Steel wire rocking on aluminium would soon wear it and shed dust over food. This small part lies between the two.

- The wire: stainless, Ø3, with a straight back. At each end it bends through a 6 mm centreline radius into legs 34 mm apart.
- It rocks about its back at every robot cycle, by 35° each way at the very most, pressed down by 80 N. It should stay centred within about half a millimetre.
- The aluminium beneath: a round bar with a cross slot 6.1 mm wide. From the slot's floor to the wire's axis is 3 mm. In the floor is a Ø4 hole, 3.5 mm deep.
- At the slot's floor the bar is only about 15 mm wide, and the wire must touch it nowhere.
- No lubricant. 5 to 45 °C.
- It must stay put with the wire off, and be replaceable.
- Quantity: 1,800 a year.

Acetal runs dry against steel, and 1,800 a year pay for a small mould. The body is 26 x 6 x 3 mm. It overhangs the bar at both ends, so the start of each bend also runs on plastic.

The seat is a half-round groove of 1.55 mm radius with its centre on the top face, so the wire drops in from above. Over the 21.4 mm straight the pressure is 80 / (3 x 21.4) = 1.2 MPa. Toward the ends the groove flares to the shape that the bends sweep as they rock. That stops the wire after 0.3 mm each way and keeps it centred without side lugs.

A Ø4.08 peg, 3 mm long, presses into the Ø4 hole. It is cored to Ø1.8, which evens out the wall and lets it give a little. The mould parts flat at the underside: groove on one side, peg on the other, no slides.

The model, in CadQuery:

```python
"""Yoke saddle. Its top at z = 0, and its length along Y. The seat is the room that the yoke's back and bends sweep as they rock."""

import math

import cadquery as cq

YOKE_WIRE = 3
YOKE_HALF = 17
YOKE_BEND_R = 6  # the least that spring wire bears
SADDLE_L, SADDLE_W, SADDLE_H, SADDLE_PLAY = 26, 6, 3, 0.1  # the yoke, which is the bent wire, rocks in it, clear of the aluminium
SADDLE_END_PLAY = 0.3  # its seat flares into both bends of the yoke, and so keeps it centred
SADDLE_PEG, SADDLE_CORE, SADDLE_PRESS, SADDLE_LEAD = (4, 3), 1.8, 0.08, 0.3

seat, straight = (YOKE_WIRE + SADDLE_PLAY) / 2, YOKE_HALF - YOKE_BEND_R - SADDLE_END_PLAY
flare = YOKE_BEND_R - seat
end = straight + flare
diagonal = flare * math.sqrt(0.5)

room = (
    cq.Workplane("XY")
    .moveTo(0, -end)
    .lineTo(YOKE_BEND_R, -end)
    .threePointArc((YOKE_BEND_R - diagonal, -straight - diagonal), (seat, -straight))
    .lineTo(seat, straight)
    .threePointArc((YOKE_BEND_R - diagonal, straight + diagonal), (YOKE_BEND_R, end))
    .lineTo(0, end)
    .close()
    .revolve(360, (0, 0), (0, 1))
)

saddle = (
    cq.Workplane("XY")
    .rect(SADDLE_W, SADDLE_L)
    .extrude(-SADDLE_H)
    .cut(room)
    .faces("<Z")
    .workplane()
    .circle((SADDLE_PEG[0] + SADDLE_PRESS) / 2)
    .extrude(SADDLE_PEG[1])
    .faces("<Z")
    .chamfer(SADDLE_LEAD)
    .faces("<Z")
    .workplane()
    .hole(SADDLE_CORE, SADDLE_PEG[1])
)

result = saddle
```
